One part joins a glass kettle's neck to its spout, lid and handle, leads steam to a switch, and bears boiling water and 45 N. Heights are from 0.4 mm below the top of the glass's rim (49.5 mm outside radius, 2.2 mm wall, 3.2 mm bead): the lid, 100.4 mm across with a flat 30.5 mm from the axis toward the spout, rests at +15.6 mm, and its two sprung legs, 12 mm wide and square to the spout, catch at −4.6 mm with noses 44.7 mm from the axis; in front of the flat stands a strainer 60 mm wide and 1.6 mm thick. At the back the handle's face lies 58 mm out, with two 2.9 mm screws at +6.6 mm, 7 mm either side of centre, and the switch's 7 mm disc at −1.2 mm; a trim band 0.5 mm thick goes round from −5.4 to +19.8 mm. Yearly need: 200,000.

Polypropylene suits boiling water and food, but over 80 K it outgrows the glass by 0.6 mm at the neck. The glass therefore sits in a groove with 1.8 mm of silicone on each side of its wall and 1.3 mm beside its bead, which strains it by a third and by nearly a half. Behind the pockets for the lid's legs the groove's own wall would be only 0.4 mm thick, too thin to fill surely in the mould, so two lands bring it to 0.6 mm. They leave 1.1 mm at the bead, which the collar's growth of 0.54 mm squeezes by nearly a half, much as beside the rest of the bead. Lands 0.4 mm thicker would leave only 0.7 mm, and the silicone would be squeezed by three quarters, hard against the glass. Eight 4 mm holes under the band let the silicone key in; if they alone took 45 N, the shear would be 45 / 100 = 0.45 MPa.

A wall between lid and spout guides the lid's flat, with a 47 mm window for the water and two guides for the strainer. Four ribs form the lid's ledge. The pockets for its legs have closed backs, so wet adhesive can't fill them.

Steam leaves by an 8 × 5 mm slot at the back, above the disc, and passes down a walled duct that is open below, so condensate falls out.

It is injection moulded. Cores from above and below form the inside, and two splits form the outside with duct and screw bosses.

The part in FreeCAD (millimetres):

```python
"""Collar. Its axis is z and the spout points to -x; the brief's heights count from z = 192.4."""

import FreeCAD as App
import Part
from FreeCAD import Vector
from math import radians, sqrt, tan

WALL = 2
RIB = 1.4
ST29 = (2.1, 3.3, 6.2, 6.5)
BAND_T = 0.5
GLASS_T = 2.2
NECK_R = 49.5
NECK_Z = 192.4
COLLAR_R, COLLAR_Z, NECK_BAND_Z, NECK_BAND_H = 53.5, 184, 187, 25.5
NECK_SEAT_R, MOUTH_Z, MOUTH_H = COLLAR_R - BAND_T, NECK_BAND_Z + NECK_BAND_H, 19
RIM = ((-76, 225.3), (-60, 229.3), (-46, 231), (-28, 230.2), (-5, 227.8), (12.5, 225.4), (32, 221.7), (57, 214.8))  # x, z
SPOUT = ((195, 52.6, 3), (204, 56.5, 14), (212.5, 61.2, 23), (220.5, 66.6, 25), (226, 72.8, 26), (232, 81, 26))  # z, reach, half width
RIM_R = 0.6
SPOUT_WALL = 2.4
BORE_R, SHELF_Z, LEDGE_Z, LEDGE_ANGLES = 51, 196, 208, (35, 110)
NECK_GAP, KEY_D, KEY_Y, KEY_Z = 1.8, 4, (18, 34), 190  # the bond line round the glass, and the holes that key it
GROOVE_Z = NECK_Z + NECK_GAP
PORT_Z, PORT_W, PORT_H, TOP_SCREW_Y, TOP_SCREW_Z = 203.8, 8, 5, 7, 199
GROOVE_IN, GROOVE_OUT = NECK_R - GLASS_T - NECK_GAP, NECK_R + NECK_GAP
THROAT_R, DUCT_Z = GROOVE_IN - WALL, 185
BRIDGE_X, BRIDGE_Z, WINDOW_W = -34.1, 217, 47  # the wall between spout and lid
WELL = ((0.9, SHELF_Z - 2), (1.2, MOUTH_Z), (1.4, BRIDGE_Z - 2), (2.2, BRIDGE_Z))  # its play round the lid, and z
STRAINER_W = 60
STRAINER_T = 1.6
STRAINER_PLAY = 0.15
LID_R = 50.2
LID_FLAT = -30.5
LID_CORNER = 8
LEG_W = 12
LEG_CATCH = 1.2
LATCH_Z = 188
POCKET_W, POCKET_R, POCKET_BACK = LEG_W + 4, THROAT_R + LEG_CATCH + 0.3, 0.6  # their pockets in the collar, and the wall behind them
SPINE_TOP_R = 60

ORIGIN, Z_AXIS = Vector(0, 0, 0), Vector(0, 0, 1)


def line(a, b):
    return Part.LineSegment(a, b).toShape()


def arc(a, b, c):
    return Part.Arc(a, b, c).toShape()


def mirrored(points):
    """The points on the other side of y = 0, in reverse order."""
    return [Vector(p.x, -p.y, p.z) for p in reversed(points)]


def circles(body, z):
    """The circular edges of a body at height z."""
    return [e for e in body.Edges if isinstance(e.Curve, Part.Circle) and abs(e.Curve.Center.z - z) < 1e-6]


def turned(*corners, seam=180):
    """A body turned about z from corners (r, z), with its seam at an angle from +x."""
    points = [Vector(r, 0, z) for r, z in corners]
    face = Part.Face(Part.makePolygon(points + points[:1]))
    return face.revolve(ORIGIN, Z_AXIS, 360).rotated(ORIGIN, Z_AXIS, seam)


def pin(d, tip, root, draft=0.6):
    """A drafted boss or core pin along z, d across at its tip."""
    length = abs(root - tip)
    return Part.makeCone(d / 2, d / 2 + length * tan(radians(draft)), length, Vector(0, 0, tip), Vector(0, 0, root - tip))


def rib(length, thick, tip, root, draft=0.6):
    """A drafted rib or slot that stands along z, length by thick at its tip."""
    grow = 2 * abs(root - tip) * tan(radians(draft))
    sections = []
    for z, more in ((tip, 0), (root, grow)):
        x, y = (length + more) / 2, (thick + more) / 2
        corners = [Vector(-x, -y, z), Vector(x, -y, z), Vector(x, y, z), Vector(-x, y, z)]
        sections.append(Part.makePolygon(corners + corners[:1]))
    return Part.makeLoft(sections, True, True)


def along_x(body, y, z):
    """Lays z along +x, through y and z."""
    return body.rotated(ORIGIN, Vector(0, 1, 0), 90).translated(Vector(0, y, z))


def neck_groove():
    groove = turned(
        (GROOVE_IN - 0.05, COLLAR_Z),
        (GROOVE_OUT + 0.05, COLLAR_Z),
        (GROOVE_OUT - 0.05, GROOVE_Z),
        (GROOVE_IN + 0.05, GROOVE_Z),
        seam=90,
    )
    return groove.makeFillet(0.8, circles(groove, GROOVE_Z))


def neck_keys(way):
    """Holes through the groove's outer wall, under the band, in the rear half (way = 1) or the front (-1)."""
    return [along_x(pin(KEY_D, way * sqrt((NECK_R - 0.5) ** 2 - y**2), way * COLLAR_R), side * y, KEY_Z) for y in KEY_Y for side in (1, -1)]


def pocket_backs():
    """Two lands on the groove's inner wall, which keep the wet adhesive out of the pockets for the lid's legs."""
    return (
        pin(2 * (POCKET_R + POCKET_BACK), COLLAR_Z, SHELF_Z - 1)
        .cut(Part.makeCylinder(THROAT_R + 1, SHELF_Z))
        .common(rib(POCKET_W + 2 * WALL, 2 * COLLAR_R, COLLAR_Z, SHELF_Z))
    )


def spout(inset, bottom, top):
    """The V of the spout between two heights; inset moves it back by a wall."""
    nose_r = 5
    sections = []
    for z, reach, half in SPOUT:
        root = -sqrt((COLLAR_R - 1) ** 2 - half**2)
        back, corner, nose = [Vector(x + inset, y, z) for x, y in ((-30, 0), (root, half), (-reach, 0))]
        flank = (corner - nose).normalize()
        left = [back, corner, nose + flank * (nose_r * flank.x / flank.y)]
        right = mirrored(left)
        tip = nose + Vector(nose_r / flank.y - nose_r, 0, 0)
        sections.append(Part.Wire(Part.makePolygon(left).Edges + [arc(left[-1], tip, right[0])] + Part.makePolygon(right).Edges))
    slab = Part.makeBox(200, 200, top - bottom, Vector(-100, -100, bottom))
    return Part.makeLoft(sections, True, False, False, 8).common(slab)


def above_rim():
    """All that lies above the collar's sloping rim."""
    curve = Part.BSplineCurve()
    curve.interpolate([Vector(x, 100, z) for x, z in RIM])
    frame = (RIM[-1], (120, RIM[-1][1]), (120, 280), (-120, 280), (-120, RIM[0][1]), RIM[0])
    edges = Part.makePolygon([Vector(x, 100, z) for x, z in frame]).Edges
    return Part.Face(Part.Wire([curve.toShape()] + edges)).extrude(Vector(0, -200, 0))


TOP_SCREWS = [(side * TOP_SCREW_Y, TOP_SCREW_Z) for side in (1, -1)]


def steam_port():
    x, half, r = BORE_R - 0.5, (PORT_W - PORT_H) / 2, PORT_H / 2
    left = [Vector(x, half, PORT_Z - r), Vector(x, half + r, PORT_Z), Vector(x, half, PORT_Z + r)]
    right = mirrored(left)
    slot = Part.Wire([arc(*left), line(left[2], right[0]), arc(*right), line(right[2], left[0])])
    return Part.Face(slot).extrude(Vector(4, 0, 0))


def mouth(radius, flare, inset):
    """The collar above the band as a full body: a slight cone, blended into the spout."""
    top = MOUTH_Z + MOUTH_H
    cone = turned((0, MOUTH_Z), (radius, MOUTH_Z), (radius + flare, top), (0, top))
    body = spout(inset, MOUTH_Z, top).fuse(cone).removeSplitter()
    corners = [e for e in body.Edges if e.BoundBox.ZLength > MOUTH_H / 2 and abs(e.CenterOfMass.y) > 10]
    return body.makeFillet(15 + inset, corners)


def steam_duct(wall, bottom, taper):
    """The duct down the collar's back, larger by wall."""
    length = SPINE_TOP_R - BORE_R
    sections = []
    for out in (0, length):
        x, inset = BORE_R + 0.5 + out, out * tan(radians(taper))
        half, top, r = PORT_W / 2 + wall - inset, PORT_Z + PORT_H / 2 + wall - inset, PORT_H / 2 + wall - inset
        bend = r * (1 - sqrt(0.5))
        left = [Vector(x, half, top - r), Vector(x, half - bend, top - bend), Vector(x, half - r, top)]
        right = mirrored(left)
        foot = [right[2], Vector(x, -half, bottom + inset), Vector(x, half, bottom + inset), left[0]]
        sections.append(Part.Wire([arc(*left), line(left[2], right[0]), arc(*right)] + Part.makePolygon(foot).Edges))
    return Part.makeLoft(sections, True, True)


def spout_window():
    return rib(8, WINDOW_W, LEDGE_Z, SHELF_Z - 2).translated(Vector(BRIDGE_X, 0, 0))


def bridge():
    """The wall between spout and lid, blended into the bore. A lid that is the wrong way round stays on top of it."""
    bottom, back = SHELF_Z - 1, LID_FLAT + LID_CORNER
    front = [(BRIDGE_X + (z - SHELF_Z) * tan(radians(0.6)), z) for z in (bottom, BRIDGE_Z)]
    corners = [Vector(x, COLLAR_R, z) for x, z in front + [(back, BRIDGE_Z), (back, bottom)]]
    return (
        Part.Face(Part.makePolygon(corners + corners[:1]))
        .extrude(Vector(0, -2 * COLLAR_R, 0))
        .common(Part.makeCylinder(BORE_R + 1, BRIDGE_Z - bottom, Vector(0, 0, bottom)))
        .cut(Part.makeLoft([lid_outline(-play, z) for play, z in WELL], True, True))
        .cut(spout_window())
    )


def lid_outline(inset, z):
    """The lid in plan, smaller all round by inset: round, with a flat that leaves the spout's throat open."""
    radius, flat, corner = LID_R - inset, LID_FLAT + inset, LID_CORNER - inset
    x = flat + corner
    y = sqrt((radius - corner) ** 2 - x**2)
    outward, forward = Vector(x, y, 0).normalize(), Vector(-1, 0, 0)
    between = (outward + forward).normalize()
    left = [Vector(x, y, z) + way * corner for way in (outward, between, forward)]
    right = mirrored(left)
    start = Vector(radius, 0, z)
    return Part.Wire(
        [
            arc(start, Vector(0, radius, z), left[0]),
            arc(*left),
            line(left[2], right[0]),
            arc(*right),
            arc(right[2], Vector(0, -radius, z), start),
        ]
    )


top = mouth(COLLAR_R, 0.9, 0).cut(mouth(BORE_R + 0.3, 1.1, SPOUT_WALL)).cut(above_rim())
top = top.makeFillet(RIM_R, [e for e in top.Edges if all(v.Z > MOUTH_Z + 1 for v in e.Vertexes)])

part = turned((0, COLLAR_Z), (COLLAR_R, COLLAR_Z), (COLLAR_R, NECK_BAND_Z), (NECK_SEAT_R, NECK_BAND_Z), (NECK_SEAT_R, MOUTH_Z), (0, MOUTH_Z))
part = part.makeFillet(1, circles(part, COLLAR_Z))
part = part.fuse(spout(0, COLLAR_Z, MOUTH_Z)).removeSplitter()
# throat and bore, with their seams under the bridge
part = part.cut(turned((0, COLLAR_Z), (THROAT_R + 0.2, COLLAR_Z), (THROAT_R, SHELF_Z - 1), (THROAT_R + 1, SHELF_Z), (0, SHELF_Z), seam=138))
part = part.cut(turned((0, SHELF_Z), (BORE_R, SHELF_Z), (BORE_R + 0.3, MOUTH_Z), (0, MOUTH_Z), seam=128))
part = part.cut(spout(SPOUT_WALL, SHELF_Z + 0.5, MOUTH_Z + MOUTH_H))
part = part.cut(neck_groove())  # groove for the glass
for key in neck_keys(1) + neck_keys(-1):
    part = part.cut(key)
part = part.fuse(pocket_backs()).removeSplitter()
part = part.cut(rib(POCKET_W, 2 * COLLAR_R, LATCH_Z, COLLAR_Z).common(pin(2 * POCKET_R, LATCH_Z, COLLAR_Z)))  # pockets for the noses of the lid's legs

# four ribs that are the lid's ledge, and the two guides of the strainer
for a in LEDGE_ANGLES:
    for side in (1, -1):
        ledge = rib(4.6, RIB - 0.2, LEDGE_Z, SHELF_Z).translated(Vector(BORE_R - 1.7, 0, 0))
        part = part.fuse(ledge.rotated(ORIGIN, Z_AXIS, side * a))
for side in (1, -1):
    guide = rib(RIB - 0.2, 9, LEDGE_Z, SHELF_Z)
    part = part.fuse(guide.translated(Vector(BRIDGE_X - STRAINER_T - 2 * STRAINER_PLAY - RIB / 2, side * (STRAINER_W / 2 + 2), 0)))

# bosses for the handle's screws, blind toward the water
for side in (1, -1):
    boss = rib(5.6, ST29[2] - 0.4, TOP_SCREW_Z + 3, SHELF_Z - 0.5)
    part = part.fuse(boss.translated(Vector(BORE_R - 2.2, side * TOP_SCREW_Y, 0)))

# the handle's face closes the duct: steam sweeps the switch's disc, and water falls past it and out below
bosses = steam_duct(RIB + 0.1, DUCT_Z, 0.6)
for y, z in TOP_SCREWS:
    boss = pin(ST29[2], SPINE_TOP_R - WALL, BORE_R + 0.5).rotated(ORIGIN, Z_AXIS, 90 if y > 0 else -90)  # seam toward the duct
    bosses = bosses.fuse(along_x(boss, y, z))
bosses = bosses.cut(steam_duct(0.1, COLLAR_Z, -0.6))
bosses = bosses.common(turned((0, COLLAR_Z), (SPINE_TOP_R - WALL, COLLAR_Z), (SPINE_TOP_R - WALL, MOUTH_Z), (0, MOUTH_Z)))
part = part.fuse(bosses)
for y, z in TOP_SCREWS:
    part = part.cut(along_x(pin(ST29[0], BORE_R - 3, SPINE_TOP_R), y, z))
part = part.cut(steam_port())

result = part.fuse(top).fuse(bridge())
Part.show(result)
```
